This hollow shaft turns a load in ultra-high vacuum, inside a 100 mm port, and is baked at 250 °C. Stations, in mm, run rearward from the face that meets the load's hub: 70 mm register bore, 12 M5 screws on 88 mm.

- 21.5 to 40.5: three 440C bearings, 76.2 mm bore; inner rings reach 80.6 mm diameter, outer start at 84.5
- 40.5 to 114: magnet rotor, 73 mm bore; 4 x 4 x 20 mm key centred at 53.7; keyway floor at 39.4 mm radius
- 114 to 120.5: M72 x 1 nut, clamping rotor and front bearings
- 120.5 to 128.5: 440C bearing, 70 mm bore
- 130.5: fixed wall

From the front, a ball-end key must reach six bearing-clamp screws, 60° apart on 92.1 mm. Keep 68 mm clear inside. Loads: 415 N axial, 8,000 N radial at rest (at station 3.75), 42 Nm. Run-out limit: 0.02 mm. Quantity: 150 yearly.

The bake chooses the steel. 316L would outgrow the 440C inner rings by about 6e-6 × 230 K, stretching them by up to 280 MPa. 17-4PH grows nearly as they do.

The shaft is turned, its key seat milled, and its journals and spigot ground in one setting for run-out. Electropolishing follows, with the ground seats masked. Seats get smaller towards the rear, where bearings, rotor and nut go on.

An 81.5 mm collar backs the front inner rings and clears the outer ones. The front journal stops 1 mm short of the last ring's end, so the rotor clamps the ring, not the step.

The key seat is 1.5 mm deep; the usual 2.5 mm would break into the bore. Three 1.2 mm holes vent the keyway, key seat and thread relief. The M5 holes run right through, to admit the ball-end key.

The rear journal, 0.86 mm thick, carries 8,000 × 27.2 / 93.5 = 2.3 kN; this must be tested.

The part in OpenSCAD (millimetres):

```openscad
// Shaft.

$fn = 96;

BORE = 68.3;  // clear bore
EDGE = 0.5;  // chamfers on outer edges
BREAK = 0.3;  // chamfers at the hub face's rim and the journals' ends
LEAD_IN = 1;  // the front journal stops so far short of the last ring's end
PLAY = 0.06;  // of sliding fits
TIGHT = 0.02;  // of press fits
FRONT_ID = 76.2;
FRONT_W = 6.35;
FRONT_SET = 3;
REAR_ID = 70;
REAR_W = 8;
LEDGE_Z = 3.2;
NIP = 0.04;  // the front bearings stand so far proud of their housing, under the clamps
OUTPUT_D = 95;
OUTPUT_T = 7.5;
OUTPUT_OUT = 18.3;
OUTPUT_PCD = 88;
OUTPUT_HOLES = 12;
OUTPUT_THREAD = 5;
SPIGOT_D = 70;
SPIGOT_H = 1.4;
COLLAR_D = 81.5;
ROTOR_BORE = 73;
NUT_THREAD = 72;
NUT_PITCH = 1;
NUT_RELIEF_D = 70.5;
NUT_RELIEF_W = 2;
KEY_W = 4;
KEY_L = 20;
KEY_SEAT = 1.5;
VENT_D = 1.2;
MAGNET_L = 40;
MAGNET_PLAY = 0.1;
CHEEK_T = 3.5;
NUT_L = 6.5;
X_MAGNETS = 52;
RING_L = MAGNET_L + 2 * MAGNET_PLAY;
X_FRONT = LEDGE_Z - NIP;
X_SPACER = X_FRONT + FRONT_SET * FRONT_W;
X_CAN = X_MAGNETS - CHEEK_T;
X_KEY = (X_SPACER + X_CAN) / 2;
X_RING_END = X_MAGNETS + RING_L;
X_NUT = X_RING_END + CHEEK_T;
X_REAR_BEARING = X_NUT + NUT_L;
REAR_JOURNAL_D = REAR_ID + TIGHT;
COLLAR_END = OUTPUT_OUT + X_FRONT;
JOURNAL_END = OUTPUT_OUT + X_SPACER - LEAD_IN;
THREAD_START = OUTPUT_OUT + X_NUT;
REAR_JOURNAL = OUTPUT_OUT + X_REAR_BEARING - EDGE;
THREAD_END = REAR_JOURNAL - NUT_PITCH;
SHAFT_L = OUTPUT_OUT + X_REAR_BEARING + REAR_W;
KEY_Z = OUTPUT_OUT + X_KEY;
KEY_FLOOR = ROTOR_BORE / 2 - KEY_SEAT;
VENTS = [(JOURNAL_END + KEY_Z - KEY_L / 2) / 2, KEY_Z, THREAD_START - NUT_RELIEF_W / 2];
eps = 0.01;

// Half section of a turned piece, from [diameter, z] corners.
module section(corners) {
    polygon([for (c = corners) [c[0] / 2, c[1]]]);
}

body = ROTOR_BORE - PLAY;
relief = THREAD_START - NUT_RELIEF_W;

difference() {
    rotate_extrude($fn = 192)
        section([
            [BORE, -SPIGOT_H], [SPIGOT_D, -SPIGOT_H], [SPIGOT_D, 0],
            [OUTPUT_D - 2 * BREAK, 0], [OUTPUT_D, BREAK],
            [OUTPUT_D, OUTPUT_T - EDGE], [OUTPUT_D - 2 * EDGE, OUTPUT_T],
            [COLLAR_D, OUTPUT_T], [COLLAR_D, COLLAR_END], [FRONT_ID, COLLAR_END],
            [FRONT_ID, JOURNAL_END - BREAK], [FRONT_ID - 2 * BREAK, JOURNAL_END],
            [body, JOURNAL_END], [body, relief], [NUT_RELIEF_D, relief], [NUT_RELIEF_D, THREAD_START],
            [NUT_THREAD, THREAD_START], [NUT_THREAD, THREAD_END], [REAR_JOURNAL_D, REAR_JOURNAL],
            [REAR_JOURNAL_D, SHAFT_L - BREAK], [REAR_JOURNAL_D - 2 * BREAK, SHAFT_L],
            [BORE, SHAFT_L]
        ]);

    for (i = [0 : OUTPUT_HOLES - 1])
        rotate([0, 0, i * 360 / OUTPUT_HOLES])
            translate([OUTPUT_PCD / 2, 0, -eps])
                cylinder(d = OUTPUT_THREAD, h = OUTPUT_T + 2 * eps);

    // key seat
    translate([KEY_FLOOR, 0, KEY_Z])
        rotate([90, 0, 90])
            linear_extrude(KEY_W)
                hull()
                    for (side = [-1, 1])
                        translate([0, side * (KEY_L - KEY_W) / 2])
                            circle(d = KEY_W);

    // keyway, key seat and thread relief vent inward
    for (z = VENTS)
        translate([0, 0, z])
            rotate([0, 90, 0])
                cylinder(d = VENT_D, h = body / 2 + eps);
}
```
